- Seals the bolted lid of an outdoor rover's hull to IP54. The lid comes off for service and must seal again.
- Datum: the middle of the opening, which is 444 x 530 mm. The lid is 494 x 584 with 12 mm corners.
- Sixteen metal spacers, 11 mm across and 2 mm high, set the gap between two flat, painted faces. They stand at x = ±236 with y = ±70 and ±200, and at y = ±281 with x = ±70 and ±200.
- The spacers are loose pieces and shouldn't get lost when the lid is off.
- M5 screws pass through the lid and the spacers into nuts in the rim, which are open to the hull below. Each screw has a bonded seal under its head and locking compound in its thread.
- The sheet metal between screws is thin, 2.5 to 3 mm, so it can't be pressed hard.
- 40 a year.

Thin sheet between screws up to 140 apart bows under a hard rubber gasket. Closed-cell EPDM foam seals at low pressure and takes up the waviness of a welded rim. I use 3 mm, which the spacers let down to 2, a squeeze of a third.

It is one closed frame cut from sheet, so no corner has a joint. Outside it is 492 x 582, 1 mm inside the lid's edge; inside it is 448 x 534, so nothing hangs into the opening. That gives bands 22 and 24 wide. At least 6.7 mm of unbroken foam runs inside every screw, so water that gets down a screw hole can't creep inward between the two faces. The foam can't stop it from going on down through the open nut into the hull. The bonded seal under the screw's head and the locking compound in the thread do that, so no screw goes back without them.

The spacer holes are 10.5 across, half a millimetre tight, so the spacers stay in the foam when the lid comes off. An adhesive back holds the frame to the hull's rim.

The part in build123d (millimetres):

```python
"""Lid gasket."""

from build123d import *

HATCH_X, HATCH_Y = 222, 265  # half sizes of the opening under the lid
LID_L, LID_W, LID_CORNER = 494, 584, 12
GASKET_T = 3
LID_SPACER_D = 11
SCREW_X, SCREW_Y, SCREW_ROW = 236, 281, (-200, -70, 70, 200)
LID_SCREWS = [(s * SCREW_X, v) for s in (-1, 1) for v in SCREW_ROW] + [(v, s * SCREW_Y) for s in (-1, 1) for v in SCREW_ROW]

with BuildPart() as gasket:
    with BuildSketch():
        RectangleRounded(LID_L - 2, LID_W - 2, LID_CORNER - 1)
        RectangleRounded(2 * HATCH_X + 4, 2 * HATCH_Y + 4, 4, mode=Mode.SUBTRACT)
        with Locations(*LID_SCREWS):  # tight on the spacers, which stay in it when the lid is off
            Circle(LID_SPACER_D / 2 - 0.25, mode=Mode.SUBTRACT)
    extrude(amount=GASKET_T)

result = gasket.part
```
